When a child stops a toy's wheel or leg, the gearbox must slip before its teeth break, and this hub sits between output gear and shaft to let it. Up from the datum, the face of the 3.8 mm collar on a knurled 3 mm steel shaft, the acetal gear forms a cup whose rim is at 4.1 mm and whose floor lies 0.1 mm below the datum, with a bore of 4.1 mm radius at the rim, narrowing by 0.55° a side toward the floor, and ten V-notches, 0.3 mm deep with 17° flanks; the case's floor is 4.7 mm from the collar. It has to carry 0.03 N m all day and slip near 0.08 N m in either direction, greased, without loosening over the years in a cupboard; 400,000 a year.

An 8.2 mm bore leaves little room for a separate spring, so the hub is its own. Two spokes carry four curved arms, 0.88 mm thick and 4 mm high, each with a nose that sits in a notch.

To slip, a nose must sink 0.27 mm. An arm about 3.7 mm long then pushes back with roughly 10 N. With the 17° flank and some friction, four noses at 4.2 mm radius give about 0.07 N m, close to the target; the exact value needs a test. The strain is about 2.6 %, which acetal bears for the moment of a slip. At rest the noses clear the notches by 0.03 mm, so the arms are unloaded and don't creep. Only a hub that stops in mid-slip, its noses between two notches, keeps its arms bent until the next run clicks them home; left so for years, it would slip at a lower torque. Between notches only friction holds it, about 0.016 N m (4 × 10 N × 0.1 × 4.1 mm), half the working load, so a short run is enough: the toy's leaflet must ask for one, with wheels and legs free, before the toy is put away.

The middle is a sleeve with a 2.92 mm bore, pressed over the knurl up to the collar. It is moulded from the bore's free end, so that the melt runs along the arms.

CAD program (build123d, mm):

```python
"""Clutch hub. The datum, the collar's face, is at z = 0.2, and up from it is -z."""

import math
from build123d import *

DRAFT = 1
LEAD_IN = 0.3
GEAR_FACE, OUT_FACE, GEAR_HALF, GEAR_HUB_D = 2.6, 5.2, 4.25, 4.6  # the last stage is wider: it houses the slip clutch
SHAFT_D = 3
SHAFT_PRESS = 0.08
SHAFT_COLLAR_Z = 0.2
GEAR_CLUTCH = (4.1, 0.3, 10, 0.88, 0.5)
CLUTCH_FLANK, CLUTCH_LAND, CLUTCH_GAP = 17, 0.2, 0.15


def strokes(points):
    """The edges through corners (a, b); a point in square brackets lies on an arc between its neighbours."""
    edges, ring = [], [*points, points[0]]
    for k, p in enumerate(points):
        if isinstance(p, list):
            edges.append(Edge.make_three_point_arc(ring[k - 1], tuple(p), ring[k + 1]))
        elif not isinstance(ring[k + 1], list):
            edges.append(Edge.make_line(p, ring[k + 1]))
    return edges


def outline(points):
    return Face(Wire(strokes(points)))


def inset(points, by):
    """The same outline, smaller by so much all round."""
    edges, out = strokes(points), []
    turn = math.copysign(1, sum(p[0] * q[1] - q[0] * p[1] for p, q in zip(points, [*points[1:], points[0]])))
    inward = lambda edge, t: Vector(0, 0, turn).cross(edge.tangent_at(t))
    k = -1
    for p in points:
        if isinstance(p, list):
            way = inward(edges[k], edges[k].param_at_point(Vector(*p)))
        else:
            k += 1
            a, b = inward(edges[k - 1], 1), inward(edges[k], 0)
            way = (a + b) / (1 + a.dot(b))
        out.append(type(p)((p[0] + way.X * by, p[1] + way.Y * by)))
    return out


def slab(points, start, end, on=Plane.YZ, wall=0, draft=DRAFT):
    """The outline, less wall all round, drawn along the plane's normal from start, where it has its size, to end."""
    if not draft:
        return Solid.extrude(on.offset(start) * outline(inset(points, wall)), on.z_dir * (end - start))
    lean = abs(end - start) * math.tan(math.radians(draft))
    return Solid.make_loft([on.offset(h) * Wire(strokes(inset(points, wall + more))) for h, more in ((start, 0), (end, lean))], ruled=True)


def peg(at, d, start, end, on=Plane.YZ, draft=DRAFT):
    """A round post or hole along the plane's normal, d across at start; it narrows toward end by the draft."""
    base = Plane(on.from_local_coords((*at, start)), on.x_dir, on.z_dir * math.copysign(1, end - start))
    high = abs(end - start)
    return Solid.make_cone(d / 2, d / 2 - high * math.tan(math.radians(draft)), high, base) if draft else Solid.make_cylinder(d / 2, high, base)


def drill(at, d, start, end, on=Plane.YZ):
    return peg(at, d, start, end, on, 0)


def lead_in(at, d, mouth, way, on=Plane.YZ, size=LEAD_IN):
    """The chamfer at the mouth of a bore that runs along the plane's normal (way 1) or against it."""
    return peg(at, d + 2 * size + 0.2, mouth - way * 0.1, mouth + way * (size + 0.1), on, 45)


def oblong(a0, a1, b0, b1):
    return [(a0, b0), (a1, b0), (a1, b1), (a0, b1)]


def about(middle, width):
    return middle - width / 2, middle + width / 2


def polar(at, radius, angle):
    return at[0] + radius * math.cos(math.radians(angle)), at[1] + radius * math.sin(math.radians(angle))


def cut(*shapes):
    for shape in shapes:
        add(shape, mode=Mode.SUBTRACT)


def clutch_outline(clutch, radius, angles, less=0):
    """A circle of that radius with a low V at each of the angles: the notches of a clutch or, a little less, its noses."""
    r, depth, count = clutch[:3]
    tip = r + depth - less
    spread = lambda drop: math.degrees((CLUTCH_LAND / 2 + drop / math.tan(math.radians(CLUTCH_FLANK))) / r)
    points, foot = [], min(spread(tip - radius), 180 / count - 1)
    for a, b in zip(angles, [*angles[1:], angles[0] + 360]):
        points += [polar((0, 0), radius, a - foot), polar((0, 0), tip, a - spread(0)), polar((0, 0), tip, a + spread(0)), polar((0, 0), radius, a + foot), list(polar((0, 0), radius, (a + b) / 2))]
    return points


def clutch_arms(clutch, spoke, low, high):
    """Two spokes along x, each with two curved arms whose noses lie in the second notch from it."""
    r, _, count, thick, gap = clutch
    out, nose = r - CLUTCH_GAP, 720 / count
    with BuildPart() as arms:
        add(slab(clutch_outline(clutch, out, [nose, 180 - nose, 180 + nose, 360 - nose], 0.03), low, high, Plane.XY, draft=0.55))
        cut(post((0, 0), 2 * (out - thick), low, high, Plane.XY), slab(oblong(-gap, gap, -2 * r, 2 * r), low, high, Plane.XY, draft=-0.55))
        add(slab(oblong(*about(0, 2 * out - thick), *about(0, spoke)), low, high, Plane.XY, draft=0.55))
    return arms.part


def post(at, d, start, end, on=Plane.YZ):
    """A boss that is d across at its free end, start, and widens toward the wall."""
    return peg(at, d, start, end, on, -0.6)


with BuildPart() as hub:
    add(clutch_arms(GEAR_CLUTCH, 1.4, GEAR_FACE / 2 - OUT_FACE, SHAFT_COLLAR_Z - 0.1))
    add(peg((0, 0), GEAR_HUB_D - 0.05, -GEAR_HALF, SHAFT_COLLAR_Z, Plane.XY, 0.55))
    cut(drill((0, 0), SHAFT_D - SHAFT_PRESS, -5, 5, Plane.XY), lead_in((0, 0), SHAFT_D - SHAFT_PRESS, SHAFT_COLLAR_Z, -1, Plane.XY, 0.2))

result = hub.part
```
